Coolant returning to a machine's tank, up to 40 L/min, first passes a lift-out basket that holds back clumps and swarf; a screen with 3 mm slots follows further on. Heights are from the floor and lengths from the tank's front face. The tank's side flanges leave an opening 674 mm wide, with their tops at 222 mm; each flange is 25 mm wide. The front wall is 2 mm thick, also to 222 mm. Behind, a fixed lid starts at 494 mm, its top at 224. The hose ends above the basket at 470 mm. Coolant stands about 180 mm high. People lift the basket out by hand each day, often without gloves. 400 needed yearly.

Daily handling in coolant would soon wear paint off, so the basket is 2 mm stainless 304, laser cut and bent from one blank. Its cut edges, those of the holes too, are brushed to a 0.3 mm break for bare hands. The model misses some: the upright ends of the walls at the four corners and the short ends of the side lips are drawn sharp, with no break at all. They need the same 0.3 mm before the basket is made.

It is 668 mm wide, 3 mm clear each side, and runs from 6 to 490 mm. Side lips turn out 25 mm and lie on the tank's flanges, flush with the lid. The rear wall has no lip, as the lid starts 4 mm behind it. The front lip is cut back to its middle 430 mm and overhangs the tank by 19 mm: that is the handle.

The floor has 62 slots of 3 x 200 mm, 37,200 mm² in all, so 40 L/min passes at about 18 mm/s. Openings of 16 x 14 mm in three walls still let coolant out when the floor is matted. They also let small chips through, which the next screen must catch. The basket is 78 mm deep, its floor below the coolant.

The model, in CadQuery:

```python
"""Chip basket."""

import cadquery as cq

SHEET, LIP = 2, 25  # panel thickness, which is also the bend radius; usual flange
EDGE_BREAK = 0.3  # brushed onto the cut edges of sheet that a hand meets
SETBACK = 2 * SHEET  # outside radius of a bend
RELIEF = SETBACK + 1  # from a corner of the panel to the end of a flange
LAP = SETBACK + 0.5  # a flange runs this far into the floor


def hung_wall(plane, origin, length):
    """A wall that is bent up from the floor and out into a lip; local x points inward."""
    top = BASKET_DEEP
    return (
        cq.Workplane(plane, origin=origin)
        .moveTo(LAP, 0)
        .lineTo(SETBACK, 0)
        .tangentArcPoint((0, SETBACK), relative=False)
        .lineTo(0, top - SETBACK)
        .tangentArcPoint((-SHEET, top - SHEET), relative=False)
        .lineTo(-LIP, top - SHEET)
        .lineTo(-LIP, top)
        .lineTo(-SHEET, top)
        .tangentArcPoint((SHEET, top - SETBACK), relative=False)
        .lineTo(SHEET, SETBACK)
        .tangentArcPoint((SETBACK, SHEET), relative=False)
        .lineTo(LAP, SHEET)
        .close()
        .extrude(length)
    )


def perforations(plane, centre, size, pitch, count):
    """Rectangular holes with broken edges, in a grid about the middle of a sheet."""
    flare = (
        cq.Workplane("XY", origin=(0, 0, -SHEET / 2))
        .rect(size[0] + 2 * EDGE_BREAK, size[1] + 2 * EDGE_BREAK)
        .extrude(EDGE_BREAK, taper=45)
    )
    hole = cq.Workplane("XY").box(*size, SHEET).union(flare).union(flare.mirror("XY")).val()
    return (
        cq.Workplane(plane, origin=centre)
        .rarray(*pitch, *count)
        .eachpoint(lambda loc: hole.moved(loc), useLocalCoordinates=True)
    )


TANK_HALF = 362
TANK_TOP = 222
BASKET_L, BASKET_DEEP = 490, 78
LID_TOP = TANK_TOP + SHEET
FRONT = 6

half, floor = TANK_HALF - LIP - 3, LID_TOP - BASKET_DEEP
width = 2 * (half - RELIEF)
depth = BASKET_L - FRONT - 2 * RELIEF

front = hung_wall("YZ", (-half + RELIEF, FRONT, floor), width)
side = hung_wall("XZ", (-half, BASKET_L - RELIEF, floor), depth)
back = (
    cq.Workplane("YZ", origin=(-half + RELIEF, BASKET_L, floor))
    .moveTo(-LAP, 0)
    .lineTo(-SETBACK, 0)
    .tangentArcPoint((0, SETBACK), relative=False)
    .lineTo(0, BASKET_DEEP)
    .lineTo(-SHEET, BASKET_DEEP)
    .lineTo(-SHEET, SETBACK)
    .tangentArcPoint((-SETBACK, SHEET), relative=False)
    .lineTo(-LAP, SHEET)
    .close()
    .extrude(width)
)

basket = (
    cq.Workplane("XY", origin=(0, (FRONT + BASKET_L) / 2, floor))
    .rect(2 * (half - SETBACK), BASKET_L - FRONT - 2 * SETBACK)
    .extrude(SHEET)
    .union(front)
    .union(back)
    .union(side)
    .union(side.mirror("YZ"))
)

# the front lip is its handle
basket = basket.cut(
    cq.Workplane("XY", origin=(0, -LIP / 2, TANK_TOP))
    .pushPoints([(s * (215 + half) / 2, 0) for s in (-1, 1)])
    .rect(half - 215, LIP)
    .extrude(SHEET)
)

# the long edges of the narrow cut faces
basket = (
    basket.faces()
    .filter(lambda f: len(f.Edges()) == 4 and 3 * SHEET < f.Area() < SHEET / 2 * f.outerWire().Length())
    .edges()
    .filter(lambda e: abs(e.Length() - SHEET) > 0.001)
    .chamfer(EDGE_BREAK)
)

basket = basket.cut(perforations("XZ", (0, BASKET_L - SHEET / 2, floor + 37), (16, 14), (20, 18), (31, 3)))
for x in (-half + SHEET / 2, half - SHEET / 2):
    basket = basket.cut(perforations("YZ", (x, 248, floor + 37), (16, 14), (20, 18), (23, 3)))
basket = basket.cut(perforations("XY", (0, 247.5, floor + SHEET / 2), (3, 200), (20, 225), (31, 2)))

result = basket
```
